Two short cross shafts in a robot wrist each run in a part like this, fitted into the wall of a casting; we need 20 a year. Distances are from the casting's outer face. The wall has a 40 mm bore and M5 threads at four points on a 59 mm circle. The shaft, up to 19 mm thick, runs in two 15 × 32 × 9 mm ball bearings. A gear hub ends 28 mm inside the face, and a belt pulley starts 51 mm outside. At one of the two places the part also carries the inner ring of a 45 × 75 × 16 mm bearing, at 21 to 37 mm outside, with up to 7 kN on it; the 75 mm bore of the swinging housing turns round the part from 3 mm outside the face.

One piece does three jobs: it centres in the wall, holds the shaft's bearings and serves as a journal for the swinging housing. All its surfaces but the four drilled screw holes are round about one axis, so it is turned from C45 bar, with the bearing seats kept true to each other.

The shaft's bearings sit at the two ends of its 70 mm length, as far apart as gear and pulley allow. Between them the bore narrows to 28 mm, which makes shoulders for the outer rings and clears the shaft.

The spigot is 25 mm long with 0.05 mm of play. A flange 72 mm across and 8 mm thick takes four M5 screws and clears the 75 mm bore that swings round it.

Beyond it, a 49 mm step locates the large bearing on its 45 mm seat. With 7 kN acting 21 mm from the flange, the stress there is 147 N·m / 10.3 cm³ = 14 MPa.

The part in CadQuery (millimetres):

```python
"""Bearing sleeve. z = 0 is the spigot's inner end and z points outward; the casting's outer face is at z = 25."""

import cadquery as cq

CLEAR = {3: 3.4, 4: 4.5, 5: 5.5, 6: 6.6, 8: 9, 10: 11, 12: 13.5, 16: 17.5, 24: 26}  # ISO 273, medium
RUN = 0.05

SLEEVE_D, CHEEK_BEARING = 40, (45, 75, 16)  # 6009
edge = 0.5

spigot_r = (SLEEVE_D - RUN) / 2
flange_r = 72 / 2
shoulder_r = 49 / 2
seat_r = CHEEK_BEARING[0] / 2
bore_r = 28 / 2
recess_r = 32 / 2

outside = [
    (spigot_r - edge, 0), (spigot_r, edge), (spigot_r, 25),
    (flange_r - edge, 25), (flange_r, 25 + edge), (flange_r, 33 - edge), (flange_r - edge, 33),
    (shoulder_r, 33), (shoulder_r, 46 - edge), (shoulder_r - edge, 46),
    (seat_r, 46), (seat_r, 70 - edge), (seat_r - edge, 70),
]
inside = [
    (recess_r + edge, 0), (recess_r, edge), (recess_r, 9),
    (bore_r + edge, 9), (bore_r, 9 + edge), (bore_r, 61 - edge), (bore_r + edge, 61),
    (recess_r, 61), (recess_r, 70 - edge), (recess_r + edge, 70),
]

sleeve = (
    cq.Workplane("XZ")
    .polyline(outside + inside[::-1])
    .close()
    .revolve(360, (0, 0), (0, 1))
)

screw_holes = (
    cq.Workplane("XY", origin=(0, 0, 33))
    .polarArray(59 / 2, 45, 360, 4)
    .circle(CLEAR[5] / 2)
    .extrude(-8)
)

result = sleeve.cut(screw_holes)
```
